We clamp two glass flanges on the head of a rotary evaporator, one to the turning hub and one to the fixed seal housing, and the same nut should serve both. That makes 600 nuts a year.

Zero is the flange's sealing face, plus toward its neck. Each flange is 51 mm across and 5 mm thick, with a 40 mm neck behind. A coiled spring ring, 40 mm inside and 8 mm thick, lies on the neck against the back of the flange and spreads the pressure. It is stretched on after the nut has been passed over the flange.

The male threads are M60 x 2, from -4.5 to +3 mm on the hub and from -8 to +2 mm on the housing. A spanner rim on the hub begins at -8.5 mm and must stay reachable.

The worse load is the flask: 10 N, 223 mm beyond the sealing face, on a 44 mm gasket. Hands tighten and loosen the nut, often wet with ethanol, hexane or toluene.

Two clamps share one nut, which must press on glass only through the spring ring. To keep the flange from tipping, the flask asks for 10 x 223 / 22 = 101 N of clamping force, which is little for a 60 mm thread. Bakelite is stiff, stands the three solvents, and can be moulded with its thread.

The mouth is 52 mm wide: it passes over the 51 mm flange but holds back the ring, which is 56 mm outside. Behind the mouth a 45 degree cone touches the ring and pushes it both against the flange and onto the neck, so the glass is centred as it is clamped. The thread runs 15 mm deep and catches at least three full turns on the hub. The nut's open end stops 2 mm short of the spanner rim.

Ten rounded ribs, 79 mm across, give wet fingers a hold. They end 4 mm below the top and have 1 degree of draft; the body narrows from 74 to 73 mm for the same reason.

The model, in build123d:

```python
"""Union nut. Here z = 0 is its open end, plus toward the neck; the flange's sealing face lies at z = 6.5."""

from math import hypot, radians, sin, tan
from build123d import *

UNION_D = 60
RECESS_R = 26
UNION_NUT = [(UNION_D / 2, 0), (37, 0), (36.5, 22, 2), (26.1, 22), (RECESS_R, 19.16), (UNION_D / 2, 15.16)]


def arcs(points):
    """The profile with each rounded corner worked out as an arc."""
    out = []
    for i, p in enumerate(points):
        if len(p) != 3:
            out.append(p)
            continue
        corner = Vector(p[:2])
        a, b = [(Vector(q[:2]) - corner).normalized() for q in (points[i - 1], points[(i + 1) % len(points)])]
        half = radians(a.get_angle(b)) / 2
        start, end = corner + a * p[2] / tan(half), corner + b * p[2] / tan(half)
        mid = corner + (a + b).normalized() * p[2] * (1 / sin(half) - 1)
        out += [(start.X, start.Y), (end.X, end.Y, mid.X, mid.Y)]
    return out


def path(points, close=False):
    points = arcs(points)
    pairs = zip(points, points[1:] + [points[0][:2]] * close)
    return Wire([Edge.make_three_point_arc(a[:2], b[2:], b[:2]) if len(b) == 4 else Edge.make_line(a[:2], b) for a, b in pairs if hypot(a[0] - b[0], a[1] - b[1]) > 1e-6])


def outline(points):
    face = Face(path(points, close=True))
    return face if face.normal_at().Z > 0 else -face


def turned(section):
    with BuildPart() as body:
        with BuildSketch(Plane.XZ):
            add(section if isinstance(section, Face) else outline(section))
        revolve(axis=Axis.Z)
    return body.part


section = UNION_NUT
radius = 39.5
count = 10
rib = (6, 13)
height = 18

with BuildPart() as nut:
    add(turned(section))
    with BuildSketch():
        with PolarLocations(radius - rib[0] / 2, count):
            RectangleRounded(*rib, 1.2)
    extrude(amount=height, taper=1)

result = nut.part
```
